Please design the dark visor that fills the eye window of a toy robot's head.

Datum: x from the centre plane, z above the floor. Half the window, as x/z/corner radius in mm: 0/192.2/0, 7.8/192.2/2, 11.7/195.8/1, 23.2/192/1.5, 22.8/183.5/12, 17.5/175.5/3, 9/175.3/3, 5/177.6/3, 0/177.6/0.

The head's front is a superellipse of power 2.2. Half width/depth at z 175: 29.5/20; 182: 31.7/21.6; 188.5: 32.4/22.2; 195: 31.5/21.6. Its wall is 1.9 mm. Round the window the face is sunk 0.7 mm; from 0.7 mm outside the window a rim stands 0.3 mm proud.

No light passes through it. A three-year-old must not be able to pull it out, and it should not scuff when the robot falls on its face. We need 100,000 a year.

The visor must stay in when pulled from outside, so it goes in from behind. A plug fills the window, and a flange reaches a little over 1 mm past the window's edge behind the wall. Cement on the flange, over 160 mm² of it, has to hold it against a push or a fall on the face; a pull loads the flange itself.

Its front follows the head's curve, 1.4 mm below the surface. That leaves the rim about 1.7 mm higher. At 0.6 mm the rim would shield only the visor's edges: if the head lands turned a little to one side, the middle would stand up to about 0.5 mm past a flat floor resting on the rim, and be scuffed. The further 0.8 mm keeps it about 0.3 mm clear of that floor. The plug is about 1.7 mm thick and the flange 1.15 mm.

It is moulded in black ABS, which cements well and needs no paint. The mould parts along the flange's inner edge, where the line is hidden. The sides have 0.7 degrees of draft, which with the 0.1 mm clearance leaves 0.2 to 0.3 mm round the front: an even line, with no force needed to seat it.

The part in build123d (millimetres):

```python
"""Visor."""

import math
from functools import cache
from build123d import *

SHELL = 1.9
BOSS_DRAFT = 0.7
CEMENT = 0.05
LIP_PLAY = 0.1
FLANGE_W, FLANGE_T = 1.2, 1.2  # behind the head's wall
HEAD_ROWS = ((158, 12.5, 11, 11, 2.2), (162.5, 19.3, 14.6, 15, 2.2), (168, 25, 17.3, 18, 2.2), (175, 29.5, 20, 21.5, 2.2),
             (182, 31.7, 21.6, 23, 2.2), (188.5, 32.4, 22.2, 23.5, 2.2), (195, 31.5, 21.6, 23, 2.2), (201, 29, 20, 21, 2.2),
             (206, 25.3, 17.5, 18.5, 2.2), (210.5, 19.5, 13.5, 14, 2.2), (213.3, 12, 8.3, 8.7, 2.1), (214.4, 4.5, 3, 3.2, 2))
VISOR_HALF = [(0, 192), (7.8, 192.2, 2), (11.7, 195.8, 1), (23.2, 192, 1.5), (22.8, 183.5, 12), (17.5, 175.5, 3), (9, 175.3, 3), (5, 177.6, 3), (0, 177.7)]
VISOR_SINK = 1.4  # keeps the bulging middle off a floor that the rim rests on
SUB = Mode.SUBTRACT


def spot(axis, u, v, w):
    """The point w along an axis and (u, v) across it: (y, z) for "x", (x, z) for "y", (x, y) for "z"."""
    return Vector(*{"x": (w, u, v), "y": (u, w, v), "z": (u, v, w)}[axis])


def flipped(points):
    return [(-p[0], *p[1:]) for p in points]


def whole(half):
    """A symmetric outline from its +x half; points on the centre line drop out."""
    return [p for p in half if p[0]] + [p for p in flipped(half[::-1]) if p[0]]


def corners(points):
    """Each corner of an outline, with its radius and the ways toward its two neighbours."""
    for before, p, after in zip([points[-1], *points], points, [*points[1:], points[0]]):
        here = Vector(p[0], p[1])
        yield here, p[2] if len(p) > 2 else 0, (Vector(before[0], before[1]) - here).normalized(), (Vector(after[0], after[1]) - here).normalized()


def widened(points, by):
    """The outline moved outward; its radii follow."""
    turn = math.copysign(1, sum(a[0] * b[1] - b[0] * a[1] for a, b in zip(points, [*points[1:], points[0]])))
    moved = []
    for here, radius, back, on in corners(points):
        first, second = Vector(-back.Y, back.X) * turn, Vector(on.Y, -on.X) * turn
        p = here + (first + second) * (by / (1 + first.dot(second)))
        moved.append((p.X, p.Y, max(radius + by * math.copysign(1, on.cross(back).Z * turn), 0.2) if radius else 0))
    return moved


def loop(points, place):
    """The closed wire of an outline; place(u, v) puts it in space."""
    ends, edges = [], []
    for here, radius, back, on in corners(points):
        if radius:
            half = math.radians(back.get_angle(on)) / 2
            arc = [here + back * (radius / math.tan(half)), here + (back + on).normalized() * (radius / math.sin(half) - radius),
                   here + on * (radius / math.tan(half))]
        ends.append([place(p.X, p.Y) for p in (arc if radius else [here])])
    for this, following in zip(ends, [*ends[1:], ends[0]]):
        edges += [Edge.make_three_point_arc(*this)] if len(this) == 3 else []
        edges += [Edge.make_line(this[-1], following[0])] if (this[-1] - following[0]).length > 1e-6 else []
    return Wire(edges)


def prism(axis, points, start, end, draft=0):
    """An outline at start, extruded to end; it narrows by the draft."""
    foot = loop(points, lambda u, v: spot(axis, u, v, start))
    if not draft:
        return Solid.extrude(Face(foot), spot(axis, 0, 0, end - start))
    top = widened(points, -abs(end - start) * math.tan(math.radians(draft)))
    return Solid.make_loft([foot, loop(top, lambda u, v: spot(axis, u, v, end))], ruled=True)


@cache
def skin(rows, side, grow=0.0):
    """A smooth body about z through rows, grown all round; side -1 takes the front's depths and 1 the back's."""
    line = [(z, a, front if side < 0 else back, n) for z, a, front, back, n in rows]
    middle, high, wide, deep = (line[0][0] + line[-1][0]) / 2, (line[-1][0] - line[0][0]) / 2, max(r[1] for r in line), max(r[2] for r in line)
    for _ in range(3):  # round the corners between the rows
        line = [line[0], *[tuple(p + (q - p) * t for p, q in zip(a, b)) for a, b in zip(line, line[1:]) for t in (0.25, 0.75)], line[-1]]
    steps = [math.dist(a[:3], b[:3]) for a, b in zip(line, line[1:])]
    sections, count = [], 15
    for k in range(count):
        s, i = k * sum(steps) / (count - 1), 0
        while i < len(steps) - 1 and s > steps[i]:
            s, i = s - steps[i], i + 1
        z, a, b, n = (p + (q - p) * s / steps[i] for p, q in zip(line[i], line[i + 1]))
        points = []
        for j in range(24):
            u, v = math.sin(j * math.pi / 12), math.cos(j * math.pi / 12)
            r = (abs(u) ** n + abs(v) ** n) ** (-1 / n)
            points.append(Vector(a * r * u * (1 + grow / wide), -side * b * r * v * (1 + grow / deep), middle + (z - middle) * (1 + grow / high)))
        sections.append(Wire([Edge.make_spline(points, periodic=True, parameters=list(range(25)))]))
    return Solid.make_loft(sections)


def window_piece(body, axis, window, span, wall, proud):
    """A lens or panel that fills a window of a shell from inside, within a span along the axis: its plug and flange, and the room behind them."""
    plug = body(proud) & prism(axis, widened(window, -LIP_PLAY), *span, BOSS_DRAFT)
    flange = body(-wall - CEMENT) & prism(axis, widened(window, FLANGE_W + 0.1), *span, BOSS_DRAFT)
    return plug, flange, body(-wall - FLANGE_T)


def head_skin(side):
    return lambda grow: skin(HEAD_ROWS, side, grow)


half = VISOR_HALF
proud = -VISOR_SINK

plug, flange, room = window_piece(head_skin(-1), "y", whole(half), (-8, -26), SHELL, proud)
with BuildPart() as panel:
    add([plug, flange])
    add(room, mode=SUB)

result = panel.part
```
